On a carrier's sloping control panel, the start button and the key switch need a field of their own that sets them off from the touch screen beside them. Measured from the key switch, the start button is 65 mm up the slope; both are 22 mm devices with 30 mm heads, clamped through the 1.9 mm panel behind. The touch screen begins 36 mm to the left, the panel ends 29.5 mm to the right, and two 7.6 mm screw heads lie 23 mm to the right, 52 mm below and 100 mm above. Sixty panels a year are built, for indoor use.

The panel behind takes the operator's push, so this plate only has to stay flat and mark out its field. Aluminium 5052-H32 at 0.91 mm is enough, and it adds little to the thickness that the devices clamp. It is laser-cut, with no bends.

At 52 mm wide it shows 11 mm on each side of the 30 mm heads, and stops 10 mm short of the screen and 3.5 mm short of the panel's edge. Its length of 138 mm, from 45 mm below the key switch to 93 mm above it, ends about 3 mm before both screw heads, so the panel comes off without this plate being touched.

Two 22.3 mm holes take the devices. Four 3.4 mm holes on 38 x 122 mm take M3 screws at the corners, which keep such thin sheet from lifting. The corners are rounded to 4 mm.

The part in build123d (millimetres):

```python
"""Key plate. x points right and y up the slope; z = 0 is its back, on the panel. The key switch is at KEY_AT, not at the origin."""

from build123d import *

T1 = 0.91
CLEAR = {3: 3.4, 4: 4.5, 5: 5.5, 6: 6.6, 8: 9, 10: 11, 12: 13.5}  # ISO 273, medium
BUTTON_HOLE = 22.3
START_AT = (-147, 157)
KEY_AT = (-147, 92)
KEY_PLATE, KEY_PLATE_AT, KEY_PLATE_HOLES = (52, 138), (KEY_AT[0], 116), (38, 122)
CORNERS = ((1, -1), (-1, -1), (-1, 1), (1, 1))  # lower right, lower left, upper left, upper right
UNDER = (Align.CENTER, Align.CENTER, Align.MAX)


def level(z):
    return Plane.XY.offset(z)


def seats(plane, points):
    """Places on a plane; z points out of the work."""
    return [plane.location * Pos(*p) for p in points]


def grid(w, h, x=0, y=0):
    return [(x + i * w / 2, y + j * h / 2) for i, j in CORNERS]


KEY_PLATE_CORNERS = grid(*KEY_PLATE_HOLES, *KEY_PLATE_AT)


def rounded(plane, points, w, h, r):
    with BuildSketch(plane) as sketch:
        with Locations(*points):
            RectangleRounded(w, h, r) if r else Rectangle(w, h)
    return sketch.sketch


def holes(places, d, depth):
    with Locations(*places):
        Cylinder(d / 2, depth, align=UNDER, mode=Mode.SUBTRACT)


with BuildPart() as plate:
    extrude(rounded(Plane.XY, [KEY_PLATE_AT], *KEY_PLATE, 4), T1)
    holes(seats(level(T1), (START_AT, KEY_AT)), BUTTON_HOLE, T1)
    holes(seats(level(T1), KEY_PLATE_CORNERS), CLEAR[3], T1)

result = plate.part
```
